This block links the hydraulics of a glider's buoyancy engine, bolted behind the bow cap. Positions are (port, up) in mm from the hull's axis.

From the rear:
- reservoir tube, 60 outside, 50 bore, at (0, 32); four M4 rods on a 50 square round it
- pump cartridge at (0, −35): cavity 28 x 24 deep, then 8 x 38; four M4 on a 32 square
- relief valve at (−36, −35), solenoid valve at (36, −35): M14 x 1.5, then 12.5 x 22 deep and 8 x 38

At the front: bladder port at (23, −35), M5 cap threads at (±43, −10) and (±43, 25).

Cartridge waists join the reservoir. The noses of pump and relief valve are joined, and from there the pump feeds the bladder through a press-in check valve, 8 x 11 long; the solenoid's nose joins the bladder directly. Pressure reaches 3 MPa. The block must pass a 148 bore, and its rear 2 mm stand between two lugs of the chassis, 107 apart, which reach from 13 below the axis to 27 above it. Dry hull, 12 a year.

The cavities set two levels. A 9 mm gallery 17 mm from the rear face crosses all three waists; a vertical drilling joins it to the reservoir and serves for filling. A second level, at 39 mm, meets the noses.

That upper level is drilled from both sides. The port drilling steps down to 8 mm for the check valve, so one straight hole forms the seat between pump and bladder. Screw plugs, M10 x 1, close the four mouths.

The block is 50 mm thick, which leaves 6.5 mm between the upper gallery and the front face. It measures 104 x 132 mm, with its corners trimmed to a 71 mm radius, 3 mm clear of the bore. The width leaves 1.5 mm to each lug.

O-ring grooves seal reservoir and bladder port. At twelve a year it is milled and cross-drilled from a 6061 block, with no casting to make tight.

The model, in CadQuery:

```python
"""Valve plate."""

import cadquery as cq

SHORT_THREAD = 10
VALVE_PLATE, VALVE_PLATE_R = (104, 132, 50), 71
VALVE_PLATE_SCREWS = [(y, z) for y in (-43, 43) for z in (-10, 25)]
TANK_Z = 32
TANK_D = 60
TANK_SEAT = 4
TANK_SEAL, PORT_SEAL, SMALL_GLAND = 53, 9, (2.8, 1.5)  # 2 mm O-rings and their groove
TANK_ROD_PITCH = 50
PUMP_Z = -35
PUMP_CHAMBER = (28, 24)
PUMP_NOSE = (8, 38)
PUMP_PITCH = 32
VALVE_Y = 36
VALVE_THREAD = (14, 1.5, 12)
VALVE_ROOM = (12.5, 22)
VALVE_NOSE = (8, 38)
VALVE_SEAT, CAVITY_LEAD = (0.9, 3.4), (0.7, 2)  # ISO 6149 seat of 15 degrees and 15.8 across; lead-ins of 20 degrees for the other O-rings
CHECK_D = 8
CHECK_SEAT = (7, 18)
OUTLET_Y = 23
GALLERY_D, GALLERY_L, LOW_GALLERY, HIGH_GALLERY, GALLERY_THREAD, OIL_WAY = 9, 92, 17, 39, (10, 10), 5  # DIN 908 M10 x 1 plugs
TANK_SEAT_D, TANK_GLAND, PORT_GLAND = TANK_D + 0.1, TANK_SEAL - 0.8, PORT_SEAL - 0.8
PITCH = {3: 0.5, 4: 0.7, 5: 0.8, 6: 1, 8: 1.25, 10: 1.5}
CLEAR = {3: 3.4, 4: 4.5, 5: 5.5, 10: 10.5}


def corners(a, b, at=(0, 0)):
    return [(at[0] + i * a / 2, at[1] + j * b / 2) for i in (-1, 1) for j in (-1, 1)]


OUTLET = OUTLET_Y, PUMP_Z
TANK_RODS, PUMP_SCREWS = corners(TANK_ROD_PITCH, TANK_ROD_PITCH, (0, TANK_Z)), corners(PUMP_PITCH, PUMP_PITCH, (0, PUMP_Z))
VALVES = [(-VALVE_Y, PUMP_Z), (VALVE_Y, PUMP_Z)]


def bore(face, d, depth):
    return face.circle(d / 2).extrude(depth, combine=False)


def tapped(face, d, depth):
    """A blind thread, drilled three pitches deeper."""
    return bore(face, d, depth).union(bore(face, d - PITCH[d], depth + 3 * PITCH[d]))


def lead_in(face, d, flare, depth):
    cone = cq.Solid.makeCone(d / 2 + flare, d / 2, depth)
    return face.eachpoint(lambda place: cone.moved(place))


def level(z, points):
    """Places at height z, looking up."""
    return cq.Workplane("XY", origin=(0, 0, z)).pushPoints(points)


def groove(face, inner_d, width, depth):
    """The ring of a face seal's groove."""
    return face.circle(inner_d / 2 + width).circle(inner_d / 2).extrude(depth, combine=False)


width, height, thick = VALVE_PLATE
plate = (
    cq.Workplane("XY")
    .rect(width, height)
    .extrude(thick)
    .intersect(cq.Workplane("XY").circle(VALVE_PLATE_R).extrude(thick))
)

tank = level(0, [(0, TANK_Z)])
plate = (
    plate.cut(bore(tank, TANK_SEAT_D, TANK_SEAT))
    .cut(bore(tank, OIL_WAY, LOW_GALLERY))
    .cut(groove(level(TANK_SEAT, [(0, TANK_Z)]), TANK_GLAND, *SMALL_GLAND))
)

pump = level(0, [(0, PUMP_Z)])
plate = (
    plate.cut(bore(pump, *PUMP_CHAMBER))
    .cut(bore(pump, *PUMP_NOSE))
    .cut(lead_in(pump, PUMP_CHAMBER[0], *CAVITY_LEAD))
    .cut(lead_in(level(PUMP_CHAMBER[1], [(0, PUMP_Z)]), PUMP_NOSE[0], *CAVITY_LEAD))
)

plate = plate.cut(bore(level(HIGH_GALLERY, [OUTLET]), OIL_WAY, thick - HIGH_GALLERY)).cut(
    groove(level(thick - SMALL_GLAND[1], [OUTLET]), PORT_GLAND, *SMALL_GLAND)
)

valves = level(0, VALVES)
plate = (
    plate.cut(bore(valves, VALVE_THREAD[0], VALVE_THREAD[2]))
    .cut(bore(valves, *VALVE_ROOM))
    .cut(bore(valves, *VALVE_NOSE))
    .cut(lead_in(valves, VALVE_THREAD[0], *VALVE_SEAT))
    .cut(lead_in(level(VALVE_ROOM[1], VALVES), VALVE_NOSE[0], *CAVITY_LEAD))
)

plate = plate.cut(tapped(level(0, TANK_RODS + PUMP_SCREWS), 4, SHORT_THREAD))
plate = plate.cut(bore(level(0, VALVE_PLATE_SCREWS), CLEAR[5], thick))

# reservoir side: the waists of all three cartridges
side = cq.Workplane("YZ", origin=(-width / 2, PUMP_Z, LOW_GALLERY))
plate = plate.cut(bore(side, GALLERY_D, GALLERY_L)).cut(bore(side, *GALLERY_THREAD))

# pump side: the noses of pump and relief valve
side = cq.Workplane("YZ", origin=(-width / 2, PUMP_Z, HIGH_GALLERY))
plate = plate.cut(bore(side, GALLERY_D, (width + PUMP_NOSE[0]) / 2)).cut(bore(side, *GALLERY_THREAD))

# sea side: the solenoid's nose, the outlet, and the check valve's seat
side = cq.Workplane("ZY", origin=(width / 2, PUMP_Z, HIGH_GALLERY))
plate = (
    plate.cut(bore(side, GALLERY_D, width / 2 - CHECK_SEAT[1]))
    .cut(bore(side, CHECK_D, width / 2 - CHECK_SEAT[0]))
    .cut(bore(side, OIL_WAY, width / 2))
    .cut(bore(side, *GALLERY_THREAD))
)

# suction line and filler
side = cq.Workplane("XZ", origin=(0, height / 2, LOW_GALLERY))
plate = plate.cut(bore(side, GALLERY_D, height / 2 - PUMP_Z)).cut(bore(side, *GALLERY_THREAD))

result = plate
```
